On top of a drone's battery pack, a fingertip must reach a small switch deep inside, and the owner must see the charge lamp beside that switch.

Datum: pack's top face, at the button's centre; x across, y along the pack, z up, in mm.

- Opening in the pack's roof: a round-ended slot, 9.8 along x and 3.8 along y; the roof is 1.3 thick.
- Switch: plunger top at z −18.1. Its body is 4.2 along x and 2.8 along y, and its top lies 0.5 lower.
- The switch needs 3 N and moves 0.25.
- The part must not fall out, hold the switch down or rattle sideways off it.
- It goes in from below, before the pack is closed.
- Roughly flush outside, 0 to 40 °C, 20,000 a year.

Light has to travel the same way as the finger's push, so one clear polycarbonate moulding serves as button and light guide.

The head is 9.6 x 3.6 mm, 0.1 mm clear of the slot all round, and stands 0.1 mm proud. Under the roof a flange of 13.4 x 7.4 mm traps it. The flange hangs 0.4 mm below the roof while the button rests on the switch. Small errors in length therefore don't press the switch.

A stem reaches 16.4 mm down from the flange to the plunger. It has a cross section with 1.2 mm webs, which is stiff and cools evenly where a solid bar would sink. Two lips at its end reach 1.3 mm further and straddle the switch's 2.8 mm width with 0.3 mm a side, so the long stem can't slip off along the pack. Across it, the stem is 5 mm wide and still covers the plunger.

The tool parts at the top of the flange, with draft on the stem.

The part in build123d (millimetres):

```python
"""Power button. Clear, so that the pack's lamp shines through it; z = 0 is the top of its flange."""

import math
from build123d import *

WALL = 1.2
DRAFT = 1
RIB_DRAFT = 0.6
TOP_Z = 47
DECK_Z = 24.7
PACK_PUSH = 0.3  # the whole pack is pushed this far past its place in the drone, so that the drone's catches fall in
PACK_Z = DECK_Z + PACK_PUSH
PACK_WALL = 1.3
PACK_FLOOR_Z = PACK_Z + WALL
BUTTON = (9.6, 3.6)
BUTTON_FLANGE, BUTTON_PLAY = 3.8, 0.4  # the button rests on the switch, and its flange stays clear of the case
SWITCH = (4.2, 2.8, 1.4, 1.9)  # tactile switch: length, width, height of body and of plunger
PACK_BOARD = (28.6, 53.2, 0.8)


def lean(height, draft=DRAFT):
    return height * math.tan(math.radians(draft))


def across(width, middle=0):
    return middle - width / 2, middle + width / 2


def slab(xs, ys, zs, draft=0, mode=Mode.ADD):
    """A block of that size at the first z, which narrows toward the second by its draft."""
    sections = []
    for z, inset in zip(zs, (0, lean(abs(zs[1] - zs[0]), draft))):
        with BuildSketch(Plane.XY.offset(z), mode=Mode.PRIVATE) as section:
            with Locations((sum(xs) / 2, sum(ys) / 2)):
                Rectangle(abs(xs[1] - xs[0]) - 2 * inset, abs(ys[1] - ys[0]) - 2 * inset)
        sections.append(section.sketch.face())
    loft(sections, ruled=True, mode=mode)


stem = TOP_Z - PACK_WALL - BUTTON_PLAY - (PACK_FLOOR_Z + PACK_BOARD[2] + SWITCH[3])
lip_y = SWITCH[1] / 2 + 0.3
with BuildPart() as button:
    with BuildSketch():
        SlotOverall(*BUTTON)
    extrude(amount=BUTTON_PLAY + PACK_WALL + 0.1)
    chamfer(button.edges().group_by(Axis.Z)[-1], 0.3)
    with BuildSketch():
        SlotOverall(*[size + BUTTON_FLANGE for size in BUTTON])
    extrude(amount=-1.1)
    slab(across(5), across(WALL), (-stem, -1), -RIB_DRAFT)
    slab(across(WALL), across(2 * (lip_y + 1)), (-stem - 1.3, -1), -RIB_DRAFT)  # its lips straddle the switch
    slab(across(3), across(2 * lip_y), (-stem, -stem - 2), -8, Mode.SUBTRACT)

result = button.part
```
